The piece joins a gear motor's shaft to a ball screw from which a cutting torch hangs. The screw has no other thrust bearing, so the joint carries pull as well as torque. Distances run along the axis from the motor's mounting face.

- Motor shaft: 8 mm, ends at 25 mm, with a flat 0.5 mm deep from 12 mm on.
- Screw journal: 10 mm, from 27 mm to its shoulder at 41 mm, with a flat 0.5 mm deep up to 39 mm. Both flats face the same way.
- Room: between the plate's face at 8 mm and the shoulder at 41 mm. A moving crosshead with a 24 mm hole may pass over the end.
- Torque 0.39 N m rated, 0.59 N m peak.
- Pull 113 N, 650 N at stall, about 1.5 kN for an instant if an end switch fails.
- Each shaft must be released separately, with keys, inside the frame.
- 800 a year.

Pull through the joint rules out a flexible element, so this is a rigid clamp sleeve, 20 mm across and 30 mm long. It runs from 11 to 41 mm, and its screw heads clear the 24 mm hole by 1 mm.

It is turned from 303 stainless, which cuts freely and needs no coating. Both bores, 8.02 and 10.02 mm, are made in one chucking so that the shafts run true.

A long slit lets the bores close. A cross slit at mid-length parts the jaws, so each shaft has its own two M2.5 screws. At friction 0.15, 650 N needs 4.3 kN of pressure on the shaft. Two screws at 1.5 kN, pressing on both halves, give 6 kN.

An M4 set screw on each flat, opposite the long slit, backs up the grip. The 1.5 kN blow exceeds the 0.9 kN that the clamp screws hold, so the joint has to be tested with it.

The model, in build123d:

```python
"""Coupling. Z runs along the axis; z = 0 is the motor end, 11 mm from the motor's mounting face."""

from build123d import *

CLEAR = {2.5: 2.9, 3: 3.4, 4: 4.5, 5: 5.5}
LEAD_IN = 0.5
SLIP = 0.02  # a reamed or bored seat over its shaft
COUPLING_M = 2.5
SET_M = 4
SHAFT_D = 8
COUPLING_D = 20
COUPLING_L = 30
COUPLING_SLIT = 1
COUPLING_SCREW_Z, COUPLING_SCREW_R, COUPLING_SEAT, COUPLING_CBORE = (4, 10.5, 19.5, 26), 7.3, 3, 5
SET_SCREW_Z = (7.25, 22.75)
SET_SCREW_TURN = -90
JOURNAL_D = 10
UP = (Align.CENTER, Align.CENTER, Align.MIN)
DOWN = (Align.CENTER, Align.CENTER, Align.MAX)


def facing(x, y, z, normal):
    """A place on a face, with Z out of the metal."""
    return Location(Plane((x, y, z), z_dir=normal))


def drill(d, depth):
    Cylinder(d / 2, depth, align=DOWN, mode=Mode.SUBTRACT)


def lead_in(d):
    Cone(d / 2, d / 2 + LEAD_IN, LEAD_IN, align=DOWN, mode=Mode.SUBTRACT)


SET_SCREW_SEATS = [Rot(0, 0, SET_SCREW_TURN) * facing(0, -COUPLING_D / 2, z, (0, -1, 0)) for z in SET_SCREW_Z]

with BuildPart() as sleeve:
    Cylinder(COUPLING_D / 2, COUPLING_L, align=UP)
    chamfer(sleeve.edges().filter_by(GeomType.CIRCLE), LEAD_IN)
    with Locations(Rot(180, 0, 0)):
        drill(SHAFT_D + SLIP, COUPLING_L)
        lead_in(SHAFT_D + SLIP)
    with Locations((0, 0, COUPLING_L)):
        drill(JOURNAL_D + SLIP, COUPLING_L / 2)
        lead_in(JOURNAL_D + SLIP)
    with Locations([facing(COUPLING_SCREW_R, COUPLING_D / 2, z, (0, 1, 0)) for z in COUPLING_SCREW_Z]):
        drill(COUPLING_CBORE, COUPLING_D / 2 - COUPLING_SEAT)
        drill(CLEAR[COUPLING_M], COUPLING_D / 2)
        drill(COUPLING_M, COUPLING_D)
    with Locations(SET_SCREW_SEATS):
        drill(SET_M, COUPLING_D / 2)
    # The long slit lets both bores close; the cross slit parts the two upper jaws.
    Box(COUPLING_D / 2, COUPLING_SLIT, COUPLING_L, align=(Align.MIN, Align.CENTER, Align.MIN), mode=Mode.SUBTRACT)
    with Locations((0, 0, COUPLING_L / 2)):
        Box(COUPLING_D, COUPLING_D / 2, COUPLING_SLIT, align=(Align.CENTER, Align.MIN, Align.CENTER), mode=Mode.SUBTRACT)

result = sleeve.part
```
